The robot's conveyor belt, 500 mm wide, slides over a flat bed between its rollers. The bed fits between two side rails with 504 mm between their inner faces. Each rail has a slot along its whole length for M6 nuts, its middle 15 mm below the level on which the belt slides. The rails are 2,440 mm long, and two beds lie end to end to fill them.

Only empty plastic cups ride on the belt. It runs both ways in short steps. The surface is wiped wet every shift. The belt's return run passes about 70 mm below; keep 10 clear of it. At two per robot we need 120 a year.

Wet wiping under a rubbing belt would soon take paint or zinc off, so the bed is bare 304 stainless. The load is next to nothing, and 2 mm sheet is enough once its sides are folded down.

Each bed is a shallow channel, 504 mm wide over its sides so that they lie against the rails. The sides are 27 mm deep: the screw holes sit 15 mm down, level with the slots, with 12 mm of sheet below their centres. The bends turn the long edges away from the belt. The short edges stay under it, and square ones would scrape it as it runs both ways, so they have a radius of 1 mm on the belt's side. It is ground and smoothed on the flat blank, and so runs on round the bends and along the ends of the sides. Three M6 screws per side, 500 mm apart, go into the slot nuts.

At 1,219 mm long, two beds leave 2 mm over in the rails' 2,440. Laser cutting, grinding two edges and two folds need no tooling, which suits 120 a year.

CAD program (FreeCAD, mm):

```python
"""Slider bed. Lies on its back: the belt runs on z = 0."""

import FreeCAD as App
import Part
from FreeCAD import Vector

Y = Vector(0, 1, 0)
SIDES = (-1, 1)


def row(count, pitch):
    return [(k - (count - 1) / 2) * pitch for k in range(count)]


CLEAR = {3: 3.4, 4: 4.5, 5: 5.5, 6: 6.6, 8: 9, 10: 11, 12: 13.5, 16: 17.5}
ROLLER_D = 70
BED_T = 2
BED_L = 1219
BED_EDGE_R = 1  # on the belt's side
BED_SCREWS = row(3, 500)
SIDE_W = 30
SIDE_OUT = 282
SIDE_SLOTS = row(2, 40)


def holes(points, out, d, depth):
    """Holes into the face that looks toward out."""
    return [Part.makeCylinder(d / 2, depth, p, -out) for p in points]


def block(length, width, bottom, top, radius):
    """A block along x, its two long bottom edges rounded."""
    box = Part.makeBox(length, width, top - bottom, Vector(-length / 2, -width / 2, bottom))
    edges = [e for e in box.Edges
             if abs(e.CenterOfMass.x) < 1e-6 and abs(e.CenterOfMass.z - bottom) < 1e-6]
    return box.makeFillet(radius, edges)


def channel(length, width, leg, t, radius):
    """A sheet bent to a U along x, its back on z = 0."""
    outside = block(length, width, 0, leg, radius + t)
    inside = block(length, width - 2 * t, t, leg, radius)
    return outside.cut(inside)


width, drop = 2 * (SIDE_OUT - SIDE_W), ROLLER_D / 2 - SIDE_SLOTS[1]
bed = channel(BED_L, width, drop + 12, BED_T, BED_T)
for s in SIDES:
    points = [Vector(x, s * width / 2, drop) for x in BED_SCREWS]
    bed = bed.cut(holes(points, Y * s, CLEAR[6], BED_T))

# the short edges, which the belt crosses both ways
ends = [e for e in bed.Edges
        if abs(e.CenterOfMass.z) < 1e-6 and abs(e.CenterOfMass.y) < 1e-6]
result = bed.makeFillet(BED_EDGE_R, ends)
Part.show(result)
```
